Six identical stops are wanted, to keep wheels and an axle in place endwise on plain round shafts. The shafts measure 19.95 to 19.99 mm and have no flats or grooves where the stops go.

Four of them stand on the front stubs, one at each end of a wheel hub whose end face runs from 20 to 35 mm diameter. Outside the hub only 24 mm of shaft is left. The other two sit on the rear axle and bear on spacers of 26 mm outside diameter. There, a gear case passes 22 mm from the axle's centre.

Tyres scrubbing sideways push with up to 215 N. The fitter must be able to shift the stops to set the play, and to take them off at the roadside. Wet gravel is normal. Six a year.

A ring with set screws can go anywhere on a plain shaft, and one size serves all six places. It is turned and parted from 6061-T6 bar, which doesn't rust on wet gravel.

- **Bore 20 mm:** slides over both shaft sizes.
- **Outside 36 mm:** covers the whole hub face and clears the gear case by 4 mm. The wall is 8 mm, so an M6 x 8 set screw gets full thread and doesn't stick out.
- **Length 22 mm:** fits the 24 mm of shaft outside the wheel.

Two M6 screws, 120 degrees apart at mid-length, push the shaft against the bore opposite. With only 1 kN each, there are three contacts of 1 kN; at a friction of 0.15 they hold 450 N, over twice the load. Bore and outside have 0.5 mm chamfers at both ends, so the ring starts easily on the shaft.

The part in OpenSCAD (millimetres):

```openscad
// Collar.

$fn = 96;

eps = 0.01;

lead_in = 0.5;
axle_d = 20;
collar_d = 36;
collar_l = 22;
collar_screws = [0, 120];
screw_d = 6;  // M6

// Ring with all four edges chamfered.
module ring(bore, outside, length) {
    r = bore / 2;
    R = outside / 2;
    c = lead_in;
    rotate_extrude()
        polygon([
            [r + c, 0], [R - c, 0], [R, c], [R, length - c],
            [R - c, length], [r + c, length], [r, length - c], [r, c]
        ]);
}

difference() {
    ring(axle_d, collar_d, collar_l);
    for (angle = collar_screws)
        rotate([0, 0, angle])
            translate([0, 0, collar_l / 2])
                rotate([0, 90, 0])
                    cylinder(d = screw_d, h = collar_d / 2 + eps);
}
```
